One half of the housing round a robotic thumb's motor; a second half closes it at the middle plane. Datum: bend pivot, X back toward the palm, Y outward, Z toward the thumb's gripping side.

- Inside: a motor of 12 mm diameter at Z = -11, and a rail whose outer face is at Y = 9, from Z = -15 to -6. The rail has M2 threads at X = -24 and -43, Z = -10.5, for 6 mm screws.
- Also inside, at the root: the motor's seat, 18 mm wide, from X = -17.5 to -13.5, and the worm gear's bracket, at most 16 mm wide, from there to X = 9.3. Both lie between Z = -18 and 3.4.
- Motor and rails run on into a separate tip, which begins at X = -52. The motor's lead comes back out of it at Y = 0, about Z = -1.5.
- A fork 17 mm wide carries the thumb. It points along X, tilted 15° to 70° toward Z as the thumb bends.
- Across the fork, 9.2 mm from the pivot, lies the flat crown of a rubber boot, which must not be pinched.
- Limits: Y = 20, and Z from -24 to 23.
- Handled with damp hands; it carries no drive load.
- 300 a year.

It is a sculpted skin with little load, at 300 a year, so I sinter it in PA12 and paint it. The wall is 1.5 mm.

The half stops 0.3 mm short of the middle plane, so that the two halves close without forcing. Sintering can be 0.3 mm out, so at worst the two just meet; only 0.1 mm short, they could meet before the screws have drawn them onto the rail. The lower edge of the three middle rows lies at Z = -21.5, so the skin passes the lower corner of the motor's seat with 0.4 mm to spare. At Z = -21 less than 0.1 mm would be left, and the half could jam on it. Where the screws go, 7 mm bosses run in from the skin to the rail's face at Y = 9. The heads sit at Y = 12.5, which leaves 3.5 mm of nylon under them and 2.5 mm of screw in the rail.

The fork needs a mouth 18 mm wide, 0.5 mm clear on each side. The root is trimmed by three planes, 8.7 mm from the pivot: one for each end of the bend, and one at 31°. It therefore stays 0.5 mm off the boot's crown at both ends, and at least 0.4 mm between them. Without the third plane, a corner beside the mouth would pass the crown near 31° with only about 0.15 mm to spare, less than sintering can be out, and could rub the boot.

The far end is closed by a wall with cut-outs for motor, rail and lead. It also has a 2.5 mm hole toward the thumb's back and half of a 4 mm round notch. The rail's cut-out is 0.4 mm clear at the rail's outer face, above and below. With only 0.1 mm there, less than sintering can be out, the wall could jam on the rail.

CAD program (CadQuery, mm):

```python
"""Thumb cover outer."""

import math
import cadquery as cq

TRAVEL = {"thumb bend": (15, 70)}
MODULE = 0.5
TEETH = 30
WORM_PITCH_D = 7
PITCH_R = MODULE * TEETH / 2
CENTRES = WORM_PITCH_D / 2 + PITCH_R
GEARHEAD_D = 12
FORK_WIDTH = 17
RAIL_Y = (6.3, 9)
RAIL_Z = (-15, -6)
COVER_SCREWS_X = (-24, -43)
COVER_SCREW_SEAT = 12.5
RAIL_SCREW_Z = sum(RAIL_Z) / 2
COVER_WALL, COVER_END, COVER_MOUTH = 1.5, -52, (-12, -7.5)
COVER_ROWS = [(COVER_END, -18, 18, -21.5, 20, 2, 2.6, -1), (-38, -17, 17, -21.5, 16, 2, 2.6, -3), (-20, -14, 14, -21.5, 10, 2.3, 3.5, -7),
              (-6, -13.5, 13.5, -21.5, 9, 2.7, 3.4, -7), (11.5, -12.5, 12.5, -20.5, 8, 2.7, 2.8, -7)]
COVER_ENDS = dict(start=4, end=6)  # the root stands fuller, round the worm gear's bracket
COVER_ROOT, COVER_EYE_Z = 8.7, 5.5  # from the bend pivot to the planes that trim the root; height of the round notch beside the tip
COVER_VENT, COVER_VENT_D = (12, -15.5), 2.5  # in the far end, toward the thumb's back
SIDES = (1, -1)


def block(xs, ys, zs):
    size = [b - a for a, b in (xs, ys, zs)]
    return cq.Workplane("XY").box(*size, centered=False).translate((xs[0], ys[0], zs[0]))


def both_ways(half):
    return (-half, half)


def section(x, y0, y1, z0, z1, above, below, mid):
    """A superellipse across X."""
    y, half, edges = (y0 + y1) / 2, (y1 - y0) / 2, []
    for high, power in ((z1 - mid, above), (z0 - mid, below)):
        fine = []
        for k in range(401):
            t = k * math.pi / 400
            u = math.copysign(abs(math.cos(t)) ** (2 / power), math.cos(t))
            rise = math.sin(t) ** (2 / power) if 0 < k < 400 else 0
            fine.append((x, y + half * u, mid + rise * high))
        run = [0]
        for a, b in zip(fine, fine[1:]):
            run.append(run[-1] + math.dist(a, b))
        points = [fine[0]]
        for k in range(1, 12):
            s = run[-1] * k / 12
            i = sum(r <= s for r in run) - 1
            points.append(tuple(a + (b - a) * (s - run[i]) / (run[i + 1] - run[i]) for a, b in zip(fine[i], fine[i + 1])))
        points.append(fine[-1])
        ends = [cq.Vector(0, 0, math.copysign(run[-1] / 12, s * high)) for s in SIDES]
        edges.append(cq.Edge.makeSpline([cq.Vector(*p) for p in points], tangents=ends, parameters=list(range(13)), scale=False))
    return cq.Wire.assembleEdges(edges)


def rounded(row, depth):
    """Rows that close an end over that depth, flat with a rounded edge."""
    x, y0, y1, z0, z1, *shape = row
    rows = []
    for f in (0.12, 0.2, 0.3, 0.4, 0.5, 0.6, 0.7, 0.8, 0.87, 0.93, 0.97, 0.99, 1):
        edge = abs(depth) * (1 - f)
        rows.append((x + depth * (1 - math.sqrt(1 - f * f)), y0 + edge, y1 - edge, z0 + edge, z1 - edge, *shape))
    return rows


def even(rows, count):
    """Rows at even steps, on curves through the given ones that never overshoot them."""
    steps = [math.hypot(b[0] - a[0], max(abs(v - u) for u, v in zip(a[1:5], b[1:5]))) for a, b in zip(rows, rows[1:])]
    rates = [[(v - u) / h for u, v in zip(a, b)] for a, b, h in zip(rows, rows[1:], steps)]
    slopes = [rates[0], *([2 * p * q / (p + q) if p * q > 0 else 0 for p, q in zip(a, b)] for a, b in zip(rates, rates[1:])), rates[-1]]
    out = []
    for i in range(count):
        s, k = i * sum(steps) / (count - 1), 0
        while k < len(steps) - 1 and s > steps[k]:
            s, k = s - steps[k], k + 1
        t, h = s / steps[k], steps[k]
        out.append([(1 + 2 * t) * (1 - t) ** 2 * a + t * (1 - t) ** 2 * h * p + t * t * (3 - 2 * t) * b + t * t * (t - 1) * h * q
                    for a, b, p, q in zip(rows[k], rows[k + 1], slopes[k], slopes[k + 1])])
    return out


def sculpted(rows, start, end, wall=0, count=32):
    """A smooth solid along X through rows; with a wall, the room inside it."""
    near = [(rows[max(k - 1, 0)], rows[min(k + 1, len(rows) - 1)]) for k in range(len(rows))]
    rows = [(r[0], *(r[i] + wall * math.hypot(1, (b[i] - a[i]) / (b[0] - a[0])) * (1 if i % 2 else -1) for i in range(1, 5)), *r[5:])
            for r, (a, b) in zip(rows, near)]
    for s, depth in ((1, start), (-1, end)):
        first, *rest = rows[::s]
        first = (first[0] + s * wall, *first[1:])
        rows = (rounded(first, s * max(depth - wall, 1)) + rest)[::s]
    return cq.Workplane(obj=cq.Solid.makeLoft([section(*r) for r in even(rows, count)]))


def thumb_room(x0, x1):
    """The way for motor, rails and lead."""
    return (
        cq.Workplane("YZ", origin=(x0, 0, -CENTRES)).circle((GEARHEAD_D + 0.8) / 2).extrude(x1 - x0)
        .union(block((x0, x1), both_ways(RAIL_Y[1] + 0.4), (RAIL_Z[0] - 0.4, RAIL_Z[1] + 0.4)))
        .union(block((x0, x1), both_ways(3.5), (-CENTRES, 1.2)))
    )


def make_thumb_cover_outer():
    screws = [(x, RAIL_SCREW_Z) for x in COVER_SCREWS_X]
    bosses = cq.Workplane("XZ", origin=(0, RAIL_Y[1], 0)).pushPoints(screws).circle(7 / 2).extrude(-15)
    room = sculpted(COVER_ROWS, wall=COVER_WALL, **COVER_ENDS).cut(bosses)  # leaves a boss at each screw
    part = sculpted(COVER_ROWS, **COVER_ENDS).cut(room)
    part = part.cut(block((-60, 20), (-30, 0.3), (-30, 30)))
    part = part.cut(block((COVER_MOUTH[0], 20), both_ways(FORK_WIDTH / 2 + 0.5), (COVER_MOUTH[1], 15)))  # mouth for the fork

    for bend in (*TRAVEL["thumb bend"], 31):  # trims the root off the boot's crown at each end of the bend, and where a corner comes near it between them
        part = part.cut(block((COVER_ROOT, 25), (-20, 20), (-25, 25)).rotate((0, 0, 0), (0, 1, 0), -bend))

    part = part.cut(thumb_room(COVER_END - 1, COVER_END + 3))
    far_end = cq.Workplane("YZ", origin=(COVER_END, 0, 0))
    part = part.cut(far_end.center(0, COVER_EYE_Z).circle(4 / 2).extrude(3))
    part = part.cut(far_end.center(*COVER_VENT).circle(COVER_VENT_D / 2).extrude(3.5))

    # a clearance hole under each screw seat, and the room for the head above it
    seats = cq.Workplane("XZ", origin=(0, COVER_SCREW_SEAT, 0)).pushPoints(screws)
    part = part.cut(seats.circle(2.3 / 2).extrude(5))
    return part.cut(seats.circle(4.4 / 2).extrude(-15))


result = make_thumb_cover_outer()
```
